A bench shaker, 1,500 a year, needs a frame that carries its drive and steadies it: swirling at 2,000 rpm changes the load on each of four feet by 10 N, so at least 20 N must rest on each, and the other parts weigh only 3.2 kg of the 9.5 kg allowed. From the vertical drive axis and the bench (z 0), a 42 mm motor hangs with its face at z 52 (22 mm pilot, M3 on a 31 mm square), and three pairs of 19 × 6 mm ball bearings, tops at z 88, stand 48 mm out at 90°, 210° and 330°, each loaded with 27 ± 21 N. A counterweight sweeps a radius of 30.5 mm from z 81 to 91, and two springs pull up with 35 N each at (−17.5, −32.5) and (17.5, 32.5). The base offers pads at z 15 with 8 mm sleeves, 3 mm proud, at (±60, ±46); room is x ±85, y ±67, up to z 89. On top, at z 88, M4 screws hold the rear panel at (±60, 55) and earth wires at (±53, −52), and an M3 screw with a washer keeps each pair of bearings down, in line with the pair and 60.7 mm from the drive axis.

The frame must be heavy as well as stiff, so I make it of grey iron. About 710 cm³ × 7.2 = 5.1 kg brings the unit to 8.3 kg and each foot to 20 N. The same shape in aluminium would weigh 1.9 kg and leave 12.5 N, hardly more than the 10 N swing.

Sand casting suits 1,500 a year. Most of the mass is in two cheeks, each 34 × 122 mm and 73 mm high, which stand on the base's pads either side of the motor. A 14 mm web joins them and carries the motor below and three bearing bosses above. The bosses clear the counterweight by 3 mm. All outer walls have 1.5° of draft from one parting plane.

The bearing seats are bored in one set-up, which keeps their spacing true, and grip the outer rings by 0.013 mm. Each spring passes through a 9 mm hole and hangs on a pin in a groove under the web. Counterbores over the sleeves locate the casting, and M5 screws hold it.

The model, in build123d:

```python
"""Chassis."""

from functools import cache
from math import cos, radians, sin
from build123d import *

WALL = 3
DRAFT = 1
LIMITER = (5.3, 8, 6)
DECK = 15
DRIVE_Y = 46
IDLER_R = 48
IDLERS = [(IDLER_R * cos(radians(a)), IDLER_R * sin(radians(a))) for a in (90, 210, 330)]
IDLER_BEARING = (6, 19, 6)
CHEEK_X, CHEEK_Y, CHASSIS_TOP, WEB, CAST_DRAFT = (43, 77), (-60, 62), 88, (54, 68), 1.5
PARTING = 61
CHASSIS_BOLTS, BOLT_HOLE = [(x, y) for x in (-60, 60) for y in (-46, 46)], (4.2, 17, 5, 14)
MOTOR_Z = 52
MOTOR = (42, 40)
MOTOR_HOLES = 31
MOTOR_PILOT = 22
MOTOR_SEAT = 60
CARRIER_Z, CARRIER_T = 93, 9
CHASSIS_EARTHS = [(-53, -52), (53, -52)]
IDLER_RELIEF = 17
IDLER_BOSS = (49.5, 16.5)
LEAD_IN = 0.5
SEAT_FIT = 0.013
RETAINER_R = 12.7
CHASSIS_RETAINERS = [(x * (1 + RETAINER_R / IDLER_R), y * (1 + RETAINER_R / IDLER_R)) for x, y in IDLERS]
SPRINGS, SPRING_HOLE = [(-17.5, -32.5), (17.5, 32.5)], 9  # two springs hold down the carrier of the swirling tube block, so that the bearings' load never reverses
ANCHOR = (3, 14)
ANCHOR_Z = (WEB[0] + 2, CARRIER_Z + CARRIER_T - 3)
REAR_SCREWS = [(-60, 101), (60, 101)]


def level(z):
    return Plane.XY.offset(z)


def ceiling(z):
    """Looks down from z; x is mirrored."""
    return Plane((0, 0, z), (-1, 0, 0), (0, 0, -1))


def drafted(outline, plane, height, angle=DRAFT):
    with BuildPart() as p:
        with BuildSketch(plane):
            add(outline)
        extrude(amount=height, taper=angle)
    return p.part


def rounded(size, r, at=(0, 0)):
    with BuildSketch() as s:
        with Locations(at):
            RectangleRounded(*size, r)
    return s.face()


def turned(*points):
    with BuildPart() as p:
        with BuildSketch(Plane.XZ):
            Polygon(*points, align=None)
        revolve()
    return p.part


def drilling(d, depth, tap=0, tap_depth=0, flat=False):
    """A blind hole down from z = 0 with the drill's point or a flat floor, tapped at its mouth."""
    mouth = [(tap / 2, 0), (tap / 2, -tap_depth), (d / 2, -tap_depth)] if tap else [(d / 2, 0)]
    return turned((0, 0), *mouth, (d / 2, -depth), (0, -depth if flat else -depth - 0.3 * d))


@cache
def casting(stock=0):
    """Two ballast cheeks and a web, drafted both ways from the parting."""
    size = (CHEEK_X[1] - CHEEK_X[0], CHEEK_Y[1] - CHEEK_Y[0])
    with BuildPart() as p:
        for side in (-1, 1):
            cheek = rounded(size, 6, (side * sum(CHEEK_X) / 2, sum(CHEEK_Y) / 2))
            add(drafted(cheek, level(PARTING), CHASSIS_TOP + stock - PARTING, CAST_DRAFT))
            add(drafted(cheek, ceiling(PARTING), PARTING - DECK + stock, CAST_DRAFT))
        web = rounded((2 * CHEEK_X[0] + 20, 88), 4, (0, -4))
        add([drafted(web, level(PARTING), WEB[1] - PARTING, CAST_DRAFT), drafted(web, ceiling(PARTING), PARTING - WEB[0], CAST_DRAFT)])
        with PolarLocations(IDLER_BOSS[0], 3, 90, rotate=False):
            add(drafted(Face(Wire.make_circle(IDLER_BOSS[1])), level(PARTING), CHASSIS_TOP + stock - PARTING, CAST_DRAFT))
            add(drafted(Face(Wire.make_circle(IDLER_BOSS[1])), ceiling(PARTING), PARTING - WEB[0], CAST_DRAFT))
        add(drafted(rounded((MOTOR[0] + 8, MOTOR[0] + 8), 7), ceiling(WEB[0]), WEB[0] - MOTOR_Z + stock, 50))
        for z in WEB:  # where the web meets cheeks and bosses
            tall = [f for f in p.faces() if f.bounding_box().min.Z < WEB[0] - 5 or f.bounding_box().max.Z > WEB[1] + 5]
            fillet([e for e in p.edges().filter_by_position(Axis.Z, z - 0.01, z + 0.01) if e.bounding_box().size.Z < 0.01 and any(e in f.edges() for f in tall)], 3)
    return p.part


def anchor_groove(depth):
    """A round-bottomed groove along x, down from z = 0 to a pin's axis at depth."""
    d, length = ANCHOR
    with BuildPart() as p:
        with BuildSketch():
            SlotOverall(length + d, d)
        extrude(amount=-depth - d / 2)
        fillet(p.edges().group_by(Axis.Z)[0], d / 2 - 0.01)
    return p.part


_, d, w = IDLER_BEARING
with BuildPart() as p:
    add(casting())
    with Locations([(x, y, CHASSIS_TOP) for x, y in IDLERS]):
        CounterSinkHole((d - SEAT_FIT) / 2, d / 2 + LEAD_IN, 2 * w, 90)
        add(drilling(14, IDLER_RELIEF), mode=Mode.SUBTRACT)
    Hole(MOTOR_PILOT / 2)
    with Locations((0, 0, WEB[1])), GridLocations(MOTOR_HOLES, MOTOR_HOLES, 2, 2):
        CounterBoreHole(1.7, 3.25, WEB[1] - MOTOR_SEAT)
    with Locations([(x, y, CHASSIS_TOP) for x, y in CHASSIS_EARTHS + [(x, y - DRIVE_Y) for x, y in REAR_SCREWS]]):
        add(drilling(3.3, 13, 4, 10), mode=Mode.SUBTRACT)
    with Locations([(x, y, CHASSIS_TOP) for x, y in CHASSIS_RETAINERS]):
        add(drilling(2.5, 9, 3, 7), mode=Mode.SUBTRACT)
    with Locations(ceiling(DECK)), Locations(CHASSIS_BOLTS):
        add([drilling(*BOLT_HOLE), drilling(LIMITER[1] + 0.5, LIMITER[2] - WALL, flat=True)], mode=Mode.SUBTRACT)
    with Locations(ceiling(WEB[0])), Locations([(-x, y) for x, y in SPRINGS]):
        Hole(SPRING_HOLE / 2)
        add(anchor_groove(ANCHOR_Z[0] - WEB[0]), mode=Mode.SUBTRACT)

result = p.part
```
